Each robot must carry its electrical ratings and maker's details on the underside, where they can be read once the cleaning pads are off.

The place is the flat plastic middle of the chassis. Measured from its centre, the free field is 42 mm along the body and 92 mm across it. Beyond that, the two discs that carry the pads hide the chassis along the body, and two screw wells lie across it. The chassis can have a recess to your outline, at most 0.3 mm deep.

Wet pads turn a few millimetres below, and users wipe the surface with a damp cloth. The label must stay flat and legible for the robot's life. 60,000 a year.

Damp and wiping rule out paper, so the label is self-adhesive polyester film, die-cut from the roll.

It measures 30 x 79 mm. Across the body that leaves 6.5 mm to each end of the free field, so it stays clear of the screw wells. Along the body it leaves 6 mm on each side to the discs, so all of it can be read.

The film is 0.2 mm thick. In a recess of the same depth it lies flush, and a cloth finds no edge to lift. The corners have a radius of 3 mm, because a square corner is where a label starts to peel.

The model, in build123d:

```python
"""Rating label."""

from build123d import *

WELL_D = 7.5
WELL_Y = 50
RATING_LABEL = (30, 79)
BLANK_LABEL = (50, 10)
LABEL_T = 0.2
BLANK_AT = (0, 54.2)
CUT = Mode.SUBTRACT


def label_outline(size, grow=0):
    with BuildSketch() as sketch:
        RectangleRounded(size[0] + 2 * grow, size[1] + 2 * grow, (3 if size is RATING_LABEL else 1.5) + grow)
        if size is BLANK_LABEL:
            with Locations((0, WELL_Y - BLANK_AT[1])):
                Circle(WELL_D / 2 + 0.7 - grow, mode=CUT)
    return sketch.sketch


size = RATING_LABEL

with BuildPart() as sheet:
    with BuildSketch():
        add(label_outline(size))
    extrude(amount=LABEL_T)

result = sheet.part
```
